We need the outdoor cover of a small air conditioner that hangs on a cabinet door. It keeps rain and hands off the works and lets the air through. In mm, x is from the centreline, y back from the unit's front plane, z up from its bottom.

- Rear panel: side flanges with outer faces at x = ±108, M4 threads at y = 111, z = 15, 190 and 365. Its flat back begins at y = 121.8; stay ahead of it.
- Two runners at x = ±101.5, top at z = 378.4, carry the cover as it slides on from the front.
- Fan plate: front face at y = 1.6. Fan: centre x = 60.5, z = 84, bore 89.
- Condenser: fins 121 wide and 157 high, centred on x = -16, z = 274.

A 12 mm test finger must not get in. The cover must be earthed through its screws. Outdoors, -40 to +55 °C. 3,000 a year.

The cover has to slide on from the front, so it is a box open at the back and bottom. I fold it from 1 mm galvanised steel, 219 wide, 380 high and 121.5 deep. That leaves 0.5 a side over the rear panel's flanges and 0.6 over the runners.

The front folds into both sides and the top; two welded seams close the top corners. Powder coat protects it, with the countersinks left bare for earthing.

Two grilles take 10 mm square holes at 12 pitch, which stop a 12 mm finger and leave webs of two sheet thicknesses. There are 12 x 13 over the condenser and 8 x 9 before the fan. With 228 equal holes, a turret punch suits better than a laser.

Six small-head countersunk M4 screws sit flush: 4.6 holes opened to 6 are only 0.7 deep, within the sheet.

CAD program (FreeCAD, mm):

```python
"""Cover."""

import FreeCAD as App
import Part
from FreeCAD import Vector

W = 219
H = 380
T = 1.0
BEND_R = 1.2
SETBACK, LIP = BEND_R + T, 15
COVER_D = 121.5
MESH, MESH_PITCH = 10, 12
UPPER_GRILLE, LOWER_GRILLE = (-11, 286, 12, 13), (57.5, 85.5, 8, 9)  # x, z, columns, rows
COVER_SCREW_Y, COVER_SCREW_Z = 111, (15, 190, 365)
COVER_HEAD, COVER_CLEAR = 6, 4.6
SIDES = (-1, 1)
X, Y, Z = Vector(1, 0, 0), Vector(0, 1, 0), Vector(0, 0, 1)

COVER_SEATS = [(Vector(s * W / 2, COVER_SCREW_Y, z), Vector(s, 0, 0)) for s in SIDES for z in COVER_SCREW_Z]


def folded(u, v, points, t, start, end, r=BEND_R):
    """Sheet bent along a middle line, from start to end along the plane's normal."""
    normal = u.cross(v)
    points = [u * p + v * q for p, q in points]
    legs = [(b - a).normalize() for a, b in zip(points, points[1:])]
    directions = [legs[0], *[(a + b) * (1 / (1 + a.dot(b))) for a, b in zip(legs, legs[1:])], legs[-1]]
    shifts = [normal.cross(d) * (t / 2) for d in directions]
    outline = [p + s for p, s in zip(points, shifts)] + [p - s for p, s in zip(points, shifts)][::-1]
    outline = [p + normal * start for p in outline]
    strip = Part.Face(Part.makePolygon(outline + outline[:1])).extrude(normal * (end - start))
    middle = normal * ((start + end) / 2)
    for corner, a, b in zip(points[1:], legs, legs[1:]):
        for spot, radius in ((corner + b - a + middle, r), (corner - b + a + middle, r + t)):
            edge = min(strip.Edges, key=lambda e: e.CenterOfMass.distanceToPoint(spot))
            strip = strip.makeFillet(radius, [edge])
    return strip


def channel(a, b, web, tip):
    """The middle line of a U, whose web runs from a to b."""
    return [(a, tip), (a, web), (b, web), (b, tip)]


def countersink(seats, d, head):
    sink = (head - d) / 2
    holes = []
    for position, facing in seats:
        cone = Part.makeCone(head / 2, d / 2, sink, position, -facing)
        shank = Part.makeCylinder(d / 2, 3 - sink, position - facing * sink, -facing)
        holes.append(cone.fuse(shank))
    return holes


def grille(x, z, columns, rows):
    return [
        (x + (i - (columns - 1) / 2) * MESH_PITCH, z + (j - (rows - 1) / 2) * MESH_PITCH)
        for i in range(columns)
        for j in range(rows)
    ]


side, top = W / 2 - T / 2, H - T / 2
cover = folded(X, Y, channel(-side, side, T / 2, COVER_D), T, 0, H - SETBACK)
hood = folded(Y, Z, [(T / 2, H / 2), (T / 2, top), (COVER_D, top)], T, SETBACK - W / 2, W / 2 - SETBACK)

# top and sides close on two welded seams
top_w = W - 2 * T - 0.4
seams = [Part.makeBox(top_w, COVER_D - SETBACK, T, Vector(-top_w / 2, SETBACK, H - T))]
for s in SIDES:
    seams.append(Part.makeBox(T, COVER_D - SETBACK, LIP, Vector(s * side - T / 2, SETBACK, H - LIP)))
cover = cover.multiFuse([hood] + seams).removeSplitter()

cover = cover.cut(countersink(COVER_SEATS, COVER_CLEAR, COVER_HEAD))
cover = cover.cut([
    Part.makeBox(MESH, 4 * T, MESH, Vector(x - MESH / 2, -2 * T, z - MESH / 2))
    for x, z in grille(*UPPER_GRILLE) + grille(*LOWER_GRILLE)
])

result = cover.removeSplitter()
Part.show(result)
```
